- Two of these, facing each other, hang under a robot's upper arm and hold the elbow servo from both sides. 400 a year.
- Datum: the elbow axis, which runs sideways, and the arm's centre line.
- Above: a shaft face 71 mm from the axis, with a 17.9 mm pilot standing out 2 mm and four M3 threads on a 32 mm circle, at 45°. Each part uses two.
- Sides: spacers on the servo's output faces, 27.5 mm either side, each over four M3 threads on a 20 mm circle. Their distance varies a little.
- A cover is screwed to one of the two at two points, 40 mm above the axis and 11 mm either side of the line. Inside it is 80 mm across.
- A 4 mm cable with a 10 x 5 mm plug leaves the space between the parts and returns lower down.
- Between the parts the forearm's shell swings with the servo: a ball of 45 mm radius round the axis, cut flat to 53 mm wide, with a 61 mm opening in each flat.
- Load: 1 kg below the elbow, 2.1 N m with the forearm level in any direction; servo peak 4.5 N m. Indoors.

A single U would fix the width between the servo's faces by its two bends. Two separate angles can be closed on the faces instead, and one part serves both sides. They are laser cut from 2.5 mm 5052-H32 and bent once.

The web ends 0.5 mm short of the centre line, so the pair never touches. Each web has half of the 18 mm pilot hole and two of the shaft's screws. Centred on the shaft, the half hole would meet the pilot after 0.05 mm, though the screw holes leave 0.2 mm, and on a narrower servo the cheeks would bend instead of closing. So the half hole is cut 0.3 mm deeper toward the cheek, which leaves 0.35 mm there, and stays 18 mm wide.

Sideways, the load at the web is 2.1 + 10 x 0.071 = 2.8 N m, or 49 N up one cheek and down the other. Each web bends over 17 mm from cheek to screws, which gives about 23 MPa at the screw holes, well below the yield of 193.

The worst load is the servo's peak, fore and aft. On the load's lever of 0.21 m it is a force of 21 N. With the arm straight that makes 4.5 + 21 x 0.071 = 6.0 N m at the web, and twists it. Should one bracket take it all, the 35 mm left beside the screw holes see 3 x 6000 / (35 x 2.5²), or about 82 MPa of shear. Yield in shear is about 111, so it holds, with less to spare.

The cheek tapers from 42 mm wide at the web to a 17 mm radius round the axis. Two 12 mm holes, 54 and 22 mm above the axis, pass the plug and take grommets. Two M2.5 threads hold the cover.

The model, in CadQuery:

```python
"""Elbow bracket. One of the two angles that hang on the twist shaft and hold the elbow servo by its horns."""

import cadquery as cq

TWIST_AT = 146
ELBOW = 217
LARGE = (62, 34, 47, 17, 4)
HORN_CIRCLE = 20
BRACKET_T = 2.5
ARM_GROMMET = 12
SHAFT_PILOT = (18, 2)
PILOT_SHIFT = 0.3  # toward the cheek, so that the pilot doesn't stop the angles from closing on the servo
TWIST_SCREWS = 32
FORK_INSIDE = LARGE[2] + 2 * LARGE[4]
FORK_SCREWS = (11, 40)
FORK_CABLE = (22, 54)
CHEEK_R = 17
CLEARANCE = {2: 2.4, 2.5: 2.9, 3: 3.4, 4: 4.5, 5: 5.5, 6: 6.6, 8: 9}
SIDES = (-1, 1)

ELBOW_WEB = ELBOW - TWIST_AT
CHEEK_Y = FORK_INSIDE / 2 + BRACKET_T
HALF = 21
GAP = 0.5  # from the middle plane to the edge of the web
BEND = 2 * BRACKET_T  # outside radius; bends are one thickness inside

# The bent sheet, a little longer than the cheek
sheet = (
    cq.Workplane("YZ")
    .moveTo(GAP, ELBOW_WEB)
    .lineTo(CHEEK_Y - BEND, ELBOW_WEB)
    .tangentArcPoint((CHEEK_Y, ELBOW_WEB - BEND), relative=False)
    .lineTo(CHEEK_Y, -CHEEK_R - 1)
    .lineTo(CHEEK_Y - BRACKET_T, -CHEEK_R - 1)
    .lineTo(CHEEK_Y - BRACKET_T, ELBOW_WEB - BEND)
    .tangentArcPoint((CHEEK_Y - BEND, ELBOW_WEB - BRACKET_T), relative=False)
    .lineTo(GAP, ELBOW_WEB - BRACKET_T)
    .close()
    .extrude(HALF, both=True)
)

# The outline of the cheek, round at the elbow
outline = (
    cq.Workplane("XZ")
    .moveTo(-CHEEK_R, 0)
    .threePointArc((0, -CHEEK_R), (CHEEK_R, 0))
    .lineTo(HALF, ELBOW_WEB - 12)
    .lineTo(HALF, ELBOW_WEB)
    .lineTo(-HALF, ELBOW_WEB)
    .lineTo(-HALF, ELBOW_WEB - 12)
    .close()
    .extrude(-CHEEK_Y)
)

bracket = sheet.intersect(outline)

# Horn screws, fork pads and cable holes in the cheek
bracket = (
    bracket.copyWorkplane(cq.Workplane("XZ", origin=(0, CHEEK_Y, 0)))
    .polarArray(HORN_CIRCLE / 2, 45, 360, 4)
    .circle(CLEARANCE[3] / 2)
    .cutBlind(BRACKET_T)
    .pushPoints([(side * FORK_SCREWS[0], FORK_SCREWS[1]) for side in SIDES])
    .circle(2.5 / 2)
    .cutBlind(BRACKET_T)
    .pushPoints([(0, z) for z in FORK_CABLE])
    .circle(ARM_GROMMET / 2)
    .cutBlind(BRACKET_T)
)

# Twist screws and shaft pilot in the web
bracket = (
    bracket.copyWorkplane(cq.Workplane("XY", origin=(0, 0, ELBOW_WEB)))
    .polarArray(TWIST_SCREWS / 2, 45, 90, 2)
    .circle(CLEARANCE[3] / 2)
    .cutBlind(-BRACKET_T)
    .pushPoints([(0, PILOT_SHIFT)])
    .circle(SHAFT_PILOT[0] / 2)
    .cutBlind(-BRACKET_T)
)

result = bracket
```
